Something must hold a small motor down on the plastic deck of a toy car, yet let a pupil slide it into mesh before tightening. The motor is a steel can 18.5 mm long, 8 mm across its round sides and 6 mm over its flats, and lies on one flat. Take as datum the point on the deck under the motor's axis, 7.3 mm behind its front face. The deck has 1.7 mm pilot holes 10 mm to each side of the axis, 2.5 mm in front of the datum and 2.5 mm behind it, for 2 mm screws with 3.5 mm heads. Other screw tips stand out of the deck from 5.25 mm in front of the datum. The gear teeth push with about 0.045 N. The deck creeps under load and may reach 60 °C. Pupils handle the part, and 200,000 are made a year.

The load is almost nothing; what matters is a clamp that survives creep in the deck. That calls for a spring, so the strap is 0.4 mm DC01 steel from a progressive die, tumbled and nickel plated.

It arches over the can with its crown on the upper flat. Inside it is 5.85 mm deep against the can's 6, so the flanges stand 0.15 mm off the deck until the screws pull them down. That gap makes the grip, so the depth is held to ±0.05. I estimate 35 N at first and 18 N after creep. Friction is then 2 x 0.2 x 18 = 7 N, far above the tooth force.

The hips are rounded to 3 mm and the inside is 8.04 mm wide, so the strap keeps the can square. In plan it is 25 x 9.5 mm, 0.5 mm clear of the screw tips. Each flange has three 2.1 mm holes; two screws, diagonally opposed, hold it.

CAD program (OpenSCAD, mm):

```openscad
// Motor strap. z = 0 is the underside of the crown, which bears on the motor's flat.

$fn = 96;
eps = 0.01;

GRID = 5;
SCREW_CLEAR = 2.1;  // close, as the screws locate the strap, and so the gear mesh
CAN_FLATS = 6;
STRAP_T = 0.4;
STRAP_W = 9.5;
STRAP_L = 25;
STRAP_CORNER = 2;
STRAP_TOP = 4.9;
STRAP_R = 0.5;
STRAP_HIP_R = 3;  // the hips seat on the can and keep it square
STRAP_SLANT = 0.48;
STRAP_GAP = 0.15;  // under the free flanges; strap and deck each spring by about half of it, and clamp the motor with 35 N
STRAP_HOLES = [
    for (s = [-1, 1], p = [[-GRID / 2, 2 * GRID], [GRID / 2, 2 * GRID], [0, 1.5 * GRID]])
        [p[0], s * p[1]]
];

// The strap's inside: half its width, and the depth at which the hips meet the straight walls.
slant = sin(45);
rest = 1 - slant;
half = STRAP_TOP / 2 + (STRAP_R + STRAP_SLANT) * slant + STRAP_HIP_R * rest;
hip = STRAP_R * rest + (STRAP_SLANT + STRAP_HIP_R) * slant;
flange_z = STRAP_GAP - CAN_FLATS;  // underside of the flanges

function arc(centre, r, from, to) =
    let (n = ceil($fn * abs(to - from) / 360))
    [for (i = [0:n]) let (a = from + (to - from) * i / n) centre + r * [cos(a), sin(a)]];

// One face of the sheet, from the crown to the end of a flange, at t from the strap's inside.
function strap_face(t) = concat(
    [[-STRAP_TOP / 2, t]],
    arc([STRAP_TOP / 2, -STRAP_R], STRAP_R + t, 90, 45),
    arc([half - STRAP_HIP_R, -hip], STRAP_HIP_R + t, 45, 0),
    arc([half + STRAP_T + STRAP_R, flange_z + STRAP_T + STRAP_R], STRAP_R + STRAP_T - t, 180, 270),
    [[STRAP_L / 2 + eps, flange_z + t]]
);

module strap_half() {
    inside = strap_face(0);
    outside = strap_face(STRAP_T);
    polygon(concat(inside, [for (i = [len(outside) - 1:-1:0]) outside[i]]));
}

module strap_profile() {
    strap_half();
    mirror([1, 0]) strap_half();
}

module strap_outline() {
    difference() {
        offset(r = STRAP_CORNER)
            square([STRAP_W - 2 * STRAP_CORNER, STRAP_L - 2 * STRAP_CORNER], center = true);
        for (p = STRAP_HOLES)
            translate(p) circle(d = SCREW_CLEAR);
    }
}

intersection() {
    rotate([90, 0, 90])
        linear_extrude(height = STRAP_W + 2 * eps, center = true)
            strap_profile();
    linear_extrude(height = 2 * CAN_FLATS, center = true)
        strap_outline();
}
```
